A safety cutout senses heat through a thin metal bulb. Please design what keeps that bulb against the bath's heater, so that it reacts when the liquid runs low.

The heater is a coil of 6.5 mm rod, wound round an upright axis at a radius of 41 mm; the bulb belongs on its top turn. Taking that turn's centreline as datum, the bulb's axis is vertical and 5.75 mm away, towards the coil's middle. The bulb is 5 mm thick and hangs from above, with its end 6.8 mm below that centreline. The next turn lies 10 mm lower, so 3.5 mm is free between turns.

The part is put on the heater first, from outside the coil. The heater is then raised into place, and the bulb must slide in endwise. There is no load but the stirring of the liquid.

It lives in water or glycol at -15 to +100 °C, on a heater at up to 130 °C. One per bath, 1,500 a year.

A U of thin sheet can hold both pieces without a screw. Its back lies outside the heater turn, and its legs pass above and below it, towards the coil's middle. The bulb goes through a hole in each leg and locks the U in place.

The legs stand 6.5 mm apart, the heater's own thickness, so they close on it. The holes are 5.1 mm along the leg and centred 9 mm from the inside of the back: 6.5 mm for the heater plus half the bulb. That keeps the bulb within 0.05 mm of the heater.

Across the strip the holes are longer, 5.4 mm. The turn climbs 10 mm in a round of 258 mm, which is 2.2°, and the U leans with it. Across both legs, 7.4 mm, the holes then stand 0.29 mm out of line with the upright bulb. Round 5.1 mm holes have only 0.1 mm of play, and the bulb would bind in them. The longer holes have 0.4 mm, so 0.11 mm is left and the bulb slides in.

Stainless 304 withstands the liquid and 130 °C. At 0.46 mm it is springy, and the lower leg takes little of the 3.5 mm between turns.

The strip is 9 mm wide, leaving 1.8 mm beside each hole, and the legs run 1.5 mm past it. The blank is laser-cut with its holes, then both legs are folded.

The part in OpenSCAD (millimetres):

```openscad
// Bulb clip. Straddles the heater's top turn; the limiter's bulb passes through both its legs.
// Drawn with its back on top: z = 0 is the back's outside, and -z points to the coil's middle.
// The turn's centreline runs along y at z = -3.71; the bulb, upright in the bath, lies along x.

$fn = 96;

HEATER_D = 6.5;
BULB_D = 5;
BULB_CLIP_T = 0.46;

t = BULB_CLIP_T;
wide = 9;
height = HEATER_D + BULB_D + 2;

// The space between the bends' centres, grown by r.
module core(r) {
    offset(r = r)
        translate([-HEATER_D / 2 + t, -height])
            square([HEATER_D - 2 * t, height - 2 * t]);
}

// The bent strip, seen from the front: inside radius t, outside radius 2 * t.
module profile() {
    intersection() {
        difference() {
            core(2 * t);
            core(t);
        }
        translate([-HEATER_D, -height])
            square([2 * HEATER_D, height + 1]);
    }
}

// A hole through both legs, lengthened across the strip: the clip leans 2.2 degrees with the turn, the bulb doesn't.
module pierce(z, d, long, depth = 6) {
    translate([0, 0, z])
        rotate([0, 90, 0])
            hull()
                for (s = [-1, 1])
                    translate([0, s * (long - d) / 2, 0])
                        cylinder(d = d, h = 2 * depth, center = true);
}

difference() {
    rotate([90, 0, 0])
        linear_extrude(wide, center = true)
            profile();
    pierce(-t - HEATER_D - BULB_D / 2, BULB_D + 0.1, BULB_D + 0.4);
}
```
